- Houses the lock between a leg's upper and middle tubes, and anchors a brace.
- Datum: upper tube's lower end and axis; x outward, y sideways.
- Upper tube: six-sided, 24 × 23.5 mm. The middle tube, 20 × 19.5 mm, slides out below.
- Lever pin: 3 × 28 mm, parallel to the tube, centred 16 mm up at x 19.5, y 8.7. The lever's cam is 19 mm wide; its paddle is 28 mm.
- The cam pushes a cap, 18 × 8 mm, toward the tube along a line 20° from x. The cap needs guiding.
- The lever opens 85° and needs a stop there.
- The tube lining's 8 mm key comes through the back at 16 mm up, with a head 11 mm across and 1 mm high.
- Brace rivet: 3 mm, at x −15.5, 40 mm up. The brace is 13.6 mm wide inside.
- Loads: 400 N on the pin, 90 N from the brace.
- Outdoors. 150,000 a year.

Bearings, guides, brace lugs and tube seat in one piece call for a moulding, and 400 N on a 3 mm pin calls for glass-filled nylon, PA6-GF30. Side cores form the openings.

The tube enters 36 mm deep and rests on a 4 mm lip, through which the middle tube passes with 0.2 mm to spare. A drafted bore alone would hold the tube only at one end, so six straight ribs grip it by 0.04 mm along the seat. The key's head sinks into a counterbore in the back.

Two ears carry the pin on either side of the cam. Between them, two guides keep the cap in line, and one also stops the open lever. One side of the cap's window flares, because the press line lies 20° from the mould's pull.

Two 3 mm lugs on gussets fit inside the brace, 13.2 mm over both. The main wall is 2.5 mm, with a thicker flange at each end.

CAD program (CadQuery, mm):

```python
"""Upper lock body."""

from math import cos, radians, sin, sqrt, tan
import cadquery as cq

WALL, DRAFT, PLAY = 2.5, 0.6, 0.2  # of mouldings; the play is a side, where pieces slide
LEG_W, LEG_BACK, LEG_KNEE, LEG_BEVEL, LEG_CORNER = 24, 11.5, 4, 30, 1.5
FACE_R = 16.5
FACE_X = -4.5
TUBE_WALL, STEP = 1, 2  # each stage lies one step inside the last
KEY_D = 8
SEAT_GRIP, SEAT_RIB_W, SEAT_LEAD, SEAT_LEAD_ANGLE = 0.04, 1.6, 2.5, 8  # ribs that centre a lock body on its tube
KEY_HEAD_D = 11
KEY_HEAD_T = 1
LOCK_L = 40
FLANGE = 4
FLANGE_H = 4
LIP_H = 4
SEAM_X = 1.5
CROWN = 0.15
EAR = [(-6.6, -11.7), (0.5, -6.2), (4, -2.7), (3.9, 1.8), (1.1, 4)]  # corners, from the lever's pin
LEVER_W, CAM_W, PRESS_ANGLE = 28, 19, 20
PIN_D = 3
PIN_OUT = 11
PIN_RECESS_D = 5.2
PIN_RECESS = 0.8
CAM_R = 3.7
SWING = 85
CAP_L = 18
CAP_W = 8
CAP_CORNER = 2
GUIDE_OUT = 7.8
PADDLE_R, PADDLE_AT = 23, (-17.6, 2.5)  # the lever's back, and its centre from the pin
HEEL_ANGLE = 6
BRACE_W = 16
BRACE_H = 7
BRACE_WALL = 1.2
RIVET_D = 3
LUG_X = -15.5
LUG_UP = 4
LUG_T = 3
GUSSET_L = 13
BLEND = [(-12, 10), (-19.5, 6.8)]  # the upper lock body's bevels run on into the gussets
LUG_W = BRACE_W - 2 * BRACE_WALL - 2 * PLAY
SEAT_DEPTH = LOCK_L - LIP_H
PRESS = cq.Location((FACE_X, 0, 0), (0, 0, 1), PRESS_ANGLE)  # x runs through cap and lever pin


def polar(r, angle, centre=(0, 0)):
    return (centre[0] + r * cos(radians(angle)), centre[1] + r * sin(radians(angle)))


PIN_REACH = FACE_R - STEP + PIN_OUT
HEEL = polar(PADDLE_R, HEEL_ANGLE, PADDLE_AT)


def section(inset, corner=LEG_CORNER, crown=0):
    """The six-sided leg profile, that far inside the upper tube's; with a crown its sides fall away from the mould's seam."""
    half, back, r = LEG_W / 2 - inset, LEG_BACK - inset, FACE_R - inset
    side, knee = half - crown, LEG_KNEE - inset * tan(radians(LEG_BEVEL / 2))
    shoulder, flat = FACE_X + sqrt(r**2 - side**2), side - (back - knee) * tan(radians(LEG_BEVEL))
    points = [(shoulder, side), *[(SEAM_X, half)] * bool(crown), (-knee, side), (-back, flat)]
    outline = (
        cq.Workplane("XY")
        .polyline(points + [(x, -y) for x, y in reversed(points)])
        .threePointArc((FACE_X + r, 0), (shoulder, side))
        .wire()
        .val()
    )
    corners = "not(>Y or <Y)" if crown else None  # the seam stays sharp
    return cq.Sketch().face(outline).vertices(corners).fillet(corner)


def drafted(sketch, z, height, angle=DRAFT):
    """The sketch at z, raised by height, with sides that lean in by the angle."""
    return cq.Workplane("XY", origin=(0, 0, z)).placeSketch(sketch).extrude(height, taper=angle)


def tube_seat():
    # A lock body's bore: drafted, with six straight ribs that grip the outer tube, and a lead-in
    floor = LIP_H - LOCK_L / 2
    bore = drafted(section(-0.02), floor, SEAT_DEPTH, -DRAFT)
    for angle in (0, 120, 240):
        bore = bore.cut(cq.Workplane("XY").box(2 * LEG_W, SEAT_RIB_W, LOCK_L).rotate((0, 0, 0), (0, 0, 1), angle))
    core = cq.Workplane("XY", origin=(0, 0, floor)).placeSketch(section(SEAT_GRIP)).extrude(SEAT_DEPTH)
    lead = drafted(section(SEAT_GRIP / 2), LOCK_L / 2 - SEAT_LEAD, SEAT_LEAD, -SEAT_LEAD_ANGLE)
    return bore.union(core).union(lead)


def flared(play, height):
    # The cap's window: one side flares along the pull of the lock body's mould
    flare = height * tan(radians(PRESS_ANGLE + 1))
    inner = cq.Sketch().rect(CAP_L + play, CAP_W + play).vertices().fillet(CAP_CORNER)
    outer = cq.Sketch().rect(CAP_L + play + height / 20, CAP_W + play + flare).vertices().fillet(CAP_CORNER)
    return cq.Workplane("XY").placeSketch(inner, outer.moved(cq.Location((0, -flare / 2, height)))).loft()


def make_ears(pin):
    lean = 12 * tan(radians(DRAFT))
    gap, out = CAM_W / 2 + PLAY, LEVER_W / 2
    sides = (
        cq.Workplane("XZ")
        .polyline([(pin[0] - 18, gap - lean), (pin[0] + 6, gap + lean), (pin[0] + 6, out - 2 * lean), (pin[0] - 18, out)])
        .close()
        .extrude(LEG_W, both=True)
        .mirror("XY", union=True)
    )
    return (
        cq.Workplane("XY")
        .polyline([(SEAM_X, 0), *[(pin[0] + x, pin[1] + y) for x, y in EAR], (SEAM_X, LEG_W / 2 + WALL)])
        .close()
        .extrude(LEVER_W / 2, both=True)
        .intersect(sides)
    )


def make_guides():
    heel_x, heel_y, _ = (cq.Location((0, 0, 0), (0, 0, 1), SWING) * cq.Location((*HEEL, 0))).toTuple()[0]
    edge = CAP_W / 2 + PLAY
    return (
        cq.Workplane(cq.Plane(PRESS * cq.Location((PIN_REACH, 0, 0))))
        .polyline([(heel_x - 4, edge), (heel_x, edge), (heel_x, heel_y - 0.1), (heel_x - 4, heel_y + 1.45)])
        .close()
        .polyline([(heel_x - 4.5, -edge - 0.3), (heel_x - 4.5, -GUIDE_OUT), (heel_x, -GUIDE_OUT), (heel_x, -edge - 2.1)])
        .close()
        .extrude(CAM_W / 2 + 1, both=True)
    )


def make_lugs(top):
    r = BRACE_H / 2
    taper = (
        cq.Workplane("YZ")
        .polyline([(-LUG_W / 2, 0), (LUG_T - LUG_W / 2, 0), (LUG_T - LUG_W / 2, top), (LUG_T - LUG_W / 2 - 0.12, top + 8),
                   (0.12 - LUG_W / 2, top + 8), (-LUG_W / 2, top)])
        .close()
        .extrude(-LEG_W)
    )
    lug = (
        cq.Workplane("XZ", origin=(0, -LUG_W / 2, 0))
        .polyline([(LUG_X - r, top + LUG_UP), (LUG_X - r - 0.1, top), (-LEG_BACK - 2, top - GUSSET_L),
                   (LUG_X + r + 0.1, top), (LUG_X + r, top + LUG_UP)])
        .threePointArc((LUG_X, top + LUG_UP + r), (LUG_X - r, top + LUG_UP))
        .wire()
        .moveTo(LUG_X, top + LUG_UP)
        .circle(RIVET_D / 2 + 0.1)
        .extrude(-LUG_T)
        .intersect(taper)
    )
    gusset = (
        cq.Workplane("XZ")
        .polyline([(LUG_X - r - 0.1, top), (-LEG_BACK - 2, top - GUSSET_L), (0, top)])
        .close()
        .extrude(LEG_W, both=True)
    )
    blend = (
        cq.Workplane("XY")
        .polyline([*BLEND, *[(x, LUG_W / 2 - 1) for x, _ in reversed(BLEND)]])
        .close()
        .extrude(top)
        .intersect(gusset)
    )
    return lug.mirror("XZ", union=True).union(blend.mirror("XZ", union=True))


def make_lock_body():
    """A flip lock's body, about its middle."""
    top = LOCK_L / 2
    pin = polar(PIN_REACH, PRESS_ANGLE, (FACE_X, 0))
    flanges = (  # a flange at each end
        cq.Workplane("XY", origin=(0, 0, top))
        .placeSketch(section(-FLANGE, 3, CROWN))
        .extrude(-FLANGE_H)
        .faces("|Z")
        .edges()
        .chamfer(0.4)
        .mirror("XY", union=True)
    )
    body = (
        cq.Workplane("XY")
        .placeSketch(section(-WALL, 2, CROWN))
        .extrude(top, both=True)
        .union(flanges)
        .union(make_ears(pin))
        .union(make_guides())  # the cap's guides; the open lever's heel stops on the first
        .union(make_lugs(top))  # two lugs for the brace, on gussets
    )

    lip = cq.Workplane("XY").placeSketch(section(STEP - PLAY)).extrude(top, both=True)
    window = flared(PLAY, PIN_OUT - CAM_R).val().moved(
        PRESS * cq.Location((FACE_R - 0.7, 0, 0)) * cq.Location((0, 0, 0), (0, 1, 0), 90)
    )
    body = body.cut(tube_seat()).cut(lip).cut(window)

    body = (  # for the liner's key
        body.copyWorkplane(cq.Workplane("ZY", origin=(-LEG_BACK - WALL, 0, 0)))
        .cboreHole(KEY_D, KEY_HEAD_D, KEY_HEAD_T, WALL + TUBE_WALL)
    )

    body = body.cut(cq.Workplane("XY", origin=(*pin, 0)).circle((PIN_D + PLAY) / 2).extrude(LOCK_L / 2, both=True))
    for z in (LEVER_W / 2, -LEVER_W / 2):
        body = body.cut(cq.Workplane("XY", origin=(*pin, z)).circle(PIN_RECESS_D / 2).extrude(PIN_RECESS, both=True))
    return body


result = make_lock_body()
```
